Background: each rope of a flying camera dolly needs two hinges at right angles between the central hub and the rope's arm. This part joins the two.

Requirements, measured from the lift axis, which is level:
- Hub side: a lug 14 mm thick, 16 mm over its bush collars, with a round end of 10 mm radius. Lift -10 to 62°. The hub's body begins about 16 mm behind the axis.
- Arm side: an eye 10 mm high, 12 mm over its collars, with a round end of 8 mm radius. Swing ±42° about an axis square to the first.
- Hinge pins: shoulder screws, 8 × 25 mm for lift and 6 × 20 mm for swing.
- Rope pull 1.2 kN through the swing axis, at any angle in that range.
- Short distance between the axes, since a sideways pull bends the lift hinge.
- Outdoor use, 48 pieces a year.

Two forks back to back do the job, milled from one block of 7075. The shoulder screws set the outside: 25 mm wide at the lift hinge and 20 mm high at the swing hinge. The slots are 16.3 and 12.3 mm, 0.3 mm more than the collars need, which leaves cheeks of 4.35 and 3.85 mm.

Each slot floor clears the round end inside it by 1.5 mm, and a 5 mm web stands between the floors. That puts the axes 11.5 + 5 + 9.5 = 26 mm apart.

At 42° the side pull is 803 N, and it bends the lift hinge with 803 × 0.026 = 21 N m. Over cheeks 20.65 mm apart this adds 1.0 kN to one of them, 1.46 kN in all. The side pull also bends both cheeks at the slot's floor, with 803/2 × 11.5 / (20 × 4.35²/6) = 73 MPa. With 17 MPa of tension that makes 90, against a yield near 500.

The lift end is rounded to 10 mm, so it turns clear of the hub.

The model, in build123d:

```python
"""Knuckle. Two forks at right angles: one lifts on a lug of the hub, the rope arm swings in the other."""

from build123d import *

LUG_T = 14
LUG_R = 10
KNUCKLE_W, KNUCKLE_H, KNUCKLE_L, FORK_PLAY = 25, 20, 26, 0.3
HINGE_HOLE = 6
LIFT_HOLE = 8
BUSH_FLANGE = (12, 1)
LIFT_FLANGE = (15, 1)
EYE_R = 8
EYE_H = 10
FORK_W, FORK_H = LUG_T + 2 * LIFT_FLANGE[1] + FORK_PLAY, EYE_H + 2 * BUSH_FLANGE[1] + FORK_PLAY
UP = (0, 0, 0)
BACK = (-90, 0, 0)
UNDER = (Align.CENTER, Align.CENTER, Align.MAX)
CUT = Mode.SUBTRACT


def at(x=0, y=0, z=0, facing=UP):
    """A place on a face: its z axis points out of the material."""
    return Location((x, y, z), facing)


def bore(places, d, depth, lead=0):
    with Locations(*places):
        Cylinder(d / 2, depth, align=UNDER, mode=CUT)
        if lead:
            Cone(d / 2, d / 2 + lead, lead, align=UNDER, mode=CUT)


def block(x, y, z, mode=Mode.ADD):
    with Locations((sum(x) / 2, sum(y) / 2, sum(z) / 2)):
        Box(abs(x[1] - x[0]), abs(y[1] - y[0]), abs(z[1] - z[0]), mode=mode)


def about(width, middle=0):
    return middle - width / 2, middle + width / 2


side, top = KNUCKLE_W / 2, KNUCKLE_H / 2
with BuildPart() as p:
    block((0, KNUCKLE_L), about(KNUCKLE_W), about(KNUCKLE_H))
    with Locations(at(facing=BACK)):
        Cylinder(top, KNUCKLE_W)
    with Locations(at(KNUCKLE_L)):
        Cylinder(side, KNUCKLE_H)
    block((-top, LUG_R + 1.5), about(FORK_W), about(KNUCKLE_H), CUT)
    block((KNUCKLE_L - EYE_R - 1.5, KNUCKLE_L + side), about(KNUCKLE_W), about(FORK_H), CUT)
    bore([at(0, side, 0, BACK)], LIFT_HOLE, KNUCKLE_W)
    bore([at(KNUCKLE_L, 0, top)], HINGE_HOLE, KNUCKLE_H)

result = p.part
```
